In a two-stage lifting mast, ribs of steel or aluminium slide in steel grooves at 10 mm/s, greased, and a replaceable bar on each flank of each rib must keep rib and groove apart. Measured from the rib's root corner, each bar has 10.1 mm across to the groove's flank and 12.2 mm out to its floor; the shortest of the places is 149 mm long, and the groove's flank covers the outer 11.5 mm of the bar. In the more heavily loaded stage only 68 mm stay engaged at full stroke, and the tilting load then presses 18.4 kN onto the last 34 mm of one bar, rising from zero to its highest at the end. Eight go into each machine, or 480 a year.

The bar is a slow, greased, heavily pressed slide, which suits phosphor bronze against steel. The peak pressure is 2 x 18,400 / (34 x 11.5) = 94 MPa. That is high, and bearable only because the movement is slow and short; wear is to be tested.

A plain milled bar of 10 x 12 x 149 mm fits every place, so one part serves all eight. It leaves 0.1 mm of play at the flank and 0.2 at the groove's floor.

Two M3 cap screws, 35 and 114 mm from one end, hold it from the narrow outer face. The loaded flank stays unbroken that way. Their heads sit in 6.5 mm counterbores, which leave 1.75 mm of wall on each side, and lie below the surface. The screws only hold the bar in place, since the rib behind it takes the pressure.

The model, in CadQuery:

```python
"""Gib. Lies along x, with its outer face at z = 0. Greased; at the mast's full stroke its end bears 94 MPa."""

import cadquery as cq

CHEEK_TOP = 186
FLOOR_TOP = 37
GIB_W, GIB_H, GIB_L, GIB_HOLES = 10, 12, CHEEK_TOP - FLOOR_TOP, (35, 114)  # bronze gibs on both flanks of each rib and tongue

CLEARANCE = 3.4
COUNTERBORE = 6.5

gib = (
    cq.Workplane("XY", origin=(0, 0, -GIB_H))
    .box(GIB_L, GIB_W, GIB_H, centered=(False, True, False))
    .faces(">Z")
    .workplane(origin=(0, 0, 0))
    .pushPoints([(u, 0) for u in GIB_HOLES])
    .cboreHole(CLEARANCE, COUNTERBORE, 3.5)
)

result = gib
```
